This plate closes the left side of a quadcopter's camera hood and holds the camera. Datum: the nose screw's axis, y rearward, z up.

- M3 screws hold it at the datum and at y 35.4, z 24.0.
- A 2 mm peg on the hood, at y -3.01, z 4.15, stands 1.25 mm into the plate's inner face. It must carry the plate when the nose screw is out.
- The hood's edge follows an arc of 19 mm radius about (6.0, 16.0), then one of 16 mm about (3.2, 17.0), with straight ends toward the screws.
- The camera pivots on an M2 screw at (6.7, 16.7). Further M2 threads lie 7.3 mm above and 6.3 mm below it, square to the lens. Tilt: 20 to 45 degrees upward.
- A propeller passes in front: stay within 14 mm ahead of the datum.
- Circuit boards reach up to z 7 from y 17 rearward.
- 1,000 a year; light weight matters.

The camera's tilt shapes this plate. Its upper and lower screws travel on arcs about the pivot, so I cut curved slots of 7.3 and 6.3 mm radius, 2.4 mm wide for M2. They sweep 52 and 60 degrees, more than the 25 asked for. The pivot hole is itself a short slot, 5.2 mm long, so the camera can also slide a little.

The sheet is 2 mm phenolic laminate, routed with the inner face up. That side needs a blind hole for the peg: 2.1 mm wide and 1.4 mm deep, so the peg doesn't reach the bottom and 0.6 mm stays closed outside.

The outline follows the hood's edge and reaches 12.8 mm ahead of the nose screw, inside the propeller's limit. Round bosses of 3.1 mm radius surround both M3 holes. The lower edge rises behind the nose and stays well above the boards. Six openings take out weight between the slots and the rim.

The part in build123d (millimetres):

```python
"""Left side plate.

X runs rearward, Y up and Z outward from the inner face. The nose screw's axis, the brief's datum, is at X -34.7, Y 21.9.
"""

import math
from build123d import *

SIDE_T = 2
M3_CLEAR = 3.2
CORNER_R = 1.2
EYE_R = 2.5
CROWN, CROWN_R, NOSE_R = (-28.7, 37.9), 19, 16
BROW_ANGLE, NOSE_ANGLE, CHIN_ANGLE = 63.5, 160, 233
BROW_L, CHIN_L = 22.7, 7.7
HOOD_WALL = 1.2
PANEL_H = 2
PEG_AT = (-4.9, -2)
PEG_L = 1.4
BOSS_R = 3.1
PEG_HOLE_D = 2.1  # blind, in the inner face
SIDE_EDGE = [(-24.8, 27.5, 5), (-26, 37, 6), (-2.5, 38.8, 3)]
CAMERA_PIVOT = (-28, 38.6)
CAMERA_SLOT_W, PIVOT_SLOT_L, PIVOT_SLOT_ANGLE = 2.4, 5.2, -15  # M2 camera screws
TILT_SLOTS = [(7.3, 28, 52), (6.3, 210, 60)]  # radius, start and sweep about the camera's pivot
SIDE_OPENINGS = [
    [(-18.8, 45), (-12.2, 48), (-1, 42.3), (-15.3, 40.6)],
    [(-23.2, 45.8), (-21.8, 53), (-14.6, 49.8)],
    [(-28, 48.4), (-31.3, 53.8), (-24.6, 53.2), (-24.8, 48.8)],
    [(-29.2, 40.6), (-34.8, 52.8), (-40.8, 48.6)],
    [(-34.2, 38.2), (-34.6, 40.9), (-44, 43.8), (-44.4, 35.4)],
    [(-35.4, 34.4), (-41.3, 31.6), (-36.9, 27.6)],
]
OPENING_R = 1


def step(point, length, angle):
    """The point that lies length away from point, at that angle."""
    return (point[0] + length * math.cos(math.radians(angle)), point[1] + length * math.sin(math.radians(angle)))


def tangent_point(centre, radius, point, side):
    """Where a line from point touches the circle."""
    toward = math.degrees(math.atan2(point[1] - centre[1], point[0] - centre[0]))
    return step(centre, radius, toward + side * math.degrees(math.acos(radius / math.dist(centre, point))))


def on_brow(length, height):
    """A point along the hood's brow, at that height over its edge line."""
    return step(step(CROWN, CROWN_R + height, BROW_ANGLE), length, BROW_ANGLE - 90)


def on_chin(length, height):
    """A point along the hood's chin, at that height over its edge line."""
    return step(step(NOSE, NOSE_R + height, CHIN_ANGLE), length, CHIN_ANGLE + 90)


NOSE = step(CROWN, CROWN_R - NOSE_R, NOSE_ANGLE)
NOSE_PIVOT = on_chin(CHIN_L, PANEL_H - EYE_R)
HOOD_PIVOT = on_brow(BROW_L, EYE_R - HOOD_WALL)
PEG = on_chin(CHIN_L + PEG_AT[0], PEG_AT[1])


def corner_near(sketch, point):
    return sketch.vertices().sort_by_distance((*point, 0))[0]


def rounded_polygon(corners):
    """A face through corners (x, y, radius)."""
    area = sum(a[0] * b[1] - b[0] * a[1] for a, b in zip(corners, corners[1:] + corners[:1]))
    with BuildSketch() as face:
        Polygon(*[c[:2] for c in corners[:: 1 if area > 0 else -1]], align=None)
        for x, y, radius in corners:
            if radius:
                fillet(corner_near(face, (x, y)), radius)
    return face.sketch


def hood_line(height, brow, chin):
    """The hood's edge line, raised by height."""
    crown = [step(CROWN, CROWN_R + height, a) for a in (BROW_ANGLE, (BROW_ANGLE + NOSE_ANGLE) / 2, NOSE_ANGLE)]
    nose = [step(NOSE, NOSE_R + height, a) for a in (NOSE_ANGLE, (NOSE_ANGLE + CHIN_ANGLE) / 2, CHIN_ANGLE)]
    with BuildLine() as line:
        Line(on_brow(brow, height), crown[0])
        ThreePointArc(*crown)
        ThreePointArc(*nose)
        Line(nose[-1], on_chin(chin, height))
    return line.line


line = hood_line(0, BROW_L, CHIN_L)
tail = tangent_point(HOOD_PIVOT, BOSS_R, SIDE_EDGE[-1][:2], 1)
openings = [rounded_polygon([(x, y, OPENING_R) for x, y in corners]) for corners in SIDE_OPENINGS]
with BuildPart() as plate:
    with BuildSketch() as outline:
        with BuildLine():
            add(line)
            Polyline(on_chin(CHIN_L, 0), on_chin(CHIN_L + BOSS_R / 2, 0), *[c[:2] for c in SIDE_EDGE], tail, on_brow(BROW_L, 0))
        make_face()
        for x, y, radius in SIDE_EDGE:
            fillet(corner_near(outline, (x, y)), radius)
        with Locations(HOOD_PIVOT, NOSE_PIVOT):
            Circle(BOSS_R)
        for corner in (on_brow(BROW_L - BOSS_R, 0), on_chin(CHIN_L - BOSS_R, 0), step(NOSE_PIVOT, BOSS_R, 0)):
            fillet(corner_near(outline, corner), CORNER_R)
        add(openings, mode=Mode.SUBTRACT)
        with Locations(CAMERA_PIVOT):
            SlotOverall(PIVOT_SLOT_L, CAMERA_SLOT_W, rotation=PIVOT_SLOT_ANGLE, mode=Mode.SUBTRACT)
        for radius, start, sweep in TILT_SLOTS:
            with BuildLine(mode=Mode.PRIVATE):
                arc = CenterArc(CAMERA_PIVOT, radius, start, sweep)
            SlotArc(arc, CAMERA_SLOT_W, mode=Mode.SUBTRACT)
    extrude(amount=SIDE_T)
    with Locations(HOOD_PIVOT, NOSE_PIVOT):
        Hole(M3_CLEAR / 2)
    with Locations(Plane((*PEG, 0), z_dir=(0, 0, -1))):
        Hole(PEG_HOLE_D / 2, PEG_L)

result = plate.part
```
